A robot carries a large tray of 1 mm stainless sheet on its tool flange. The sheet alone can't bear the flange's screws, so a stiff seat is wanted under the tray's floor.

Datum: the flange axis.

- Above: the tray's floor, with 14 mm holes over the screws.
- At both sides: stainless rails 10 mm high, 110 mm apart, to which the seat is welded.
- Below: an adapter, Ø68, whose face is 6 mm under the floor sheet.
- Four M6 countersunk screws on Ø50, at 45° to the rails, go in from above. Their heads must stay below the tray's floor.
- A 6 mm pin at (25, 0), along the rails, sets the angle.
- The tray weighs 12 kg and carries 8 kg. At worst the wrist tilts it with 244 N m, as the forearm rolls.
- Washed daily. 150 a year.

The plate fills the space that the neighbours leave: 110 mm between the rails and 6 mm between floor and adapter. It is 160 mm long, which gives each rail a long weld to carry the tilting moment away from the thin floor.

It is 304, like the tray, so that it welds to it and stands washing. The laser cuts the outline with 3 mm corners. The countersinks, the centring recess and the pin hole are machined.

At 6 mm thickness the screw heads sink in flush: their cones are 3.4 mm deep and leave 2.6 mm of straight hole below. The 244 N m pull two screws of the four, 35 mm from the other pair, with 244 / 0.035 / 2 = 3.5 kN each. An M6 countersunk screw of class 8.8 bears 12.9 kN. The pin hole is reamed right through, but one pin holds only a point, and besides it only the cones of the screws would centre the plate. Their M6 threads leave them up to 0.15 mm to either side, so the tray could still sit turned round the pin by 0.15 mm in 46 mm, or 0.2°, which is 2 mm at the ends of the 1.2 m tray. So the plate has a centring recess in its underside, Ø31.5 H7 and 3 mm deep, with 3 mm of steel left above it. The adapter's designer is asked for a spigot to match, Ø31.46 +0/−0.02 and 2.5 mm high. It leaves the plate at most 0.043 mm to either side, so the pin, 25 mm away, sets the angle within 0.1°, or 1 mm at the tray's ends. Spigot and pin go in together, so recess and pin hole are bored in one setting, 25 ± 0.01 mm apart; the adapter needs the same between its spigot and its pin hole.

CAD program (CadQuery, mm):

```python
"""Tray plate."""

import cadquery as cq

SLAT = (40, 10, 1)
INNER_SLAT_Y = 75
TRAY_PLATE = (160, 2 * INNER_SLAT_Y - SLAT[0], 6)
CLEAR = {3: 3.4, 4: 4.5, 5: 5.5, 6: 6.6, 8: 9, 10: 11, 12: 13.5}
SUNK_HEAD = 2.24  # ISO 10642, in diameters

ISO_PIN = [(25, 0)]
ISO_RECESS = 31.5

plate = (
    cq.Workplane("XY")
    .box(*TRAY_PLATE, centered=(True, True, False))
    .edges("|Z")
    .fillet(3)
)

# tool screws
plate = (
    plate.faces(">Z")
    .workplane(origin=(0, 0, 0))
    .polarArray(50 / 2, 45, 360, 4)
    .cskHole(CLEAR[6], SUNK_HEAD * 6, 90)
)

# underside: in one setting, since the adapter's spigot and the pin go in together
plate = (
    plate.faces("<Z")
    .workplane(origin=(0, 0, 0))
    .circle(ISO_RECESS / 2)  # centring recess, H7
    .cutBlind(-3)
    .faces("<Z")
    .edges(cq.selectors.RadiusNthSelector(-1))
    .chamfer(0.5)
    .faces("<Z")
    .workplane(origin=(0, 0, 0))
    .pushPoints(ISO_PIN)  # pin hole
    .hole(6)
)

result = plate
```
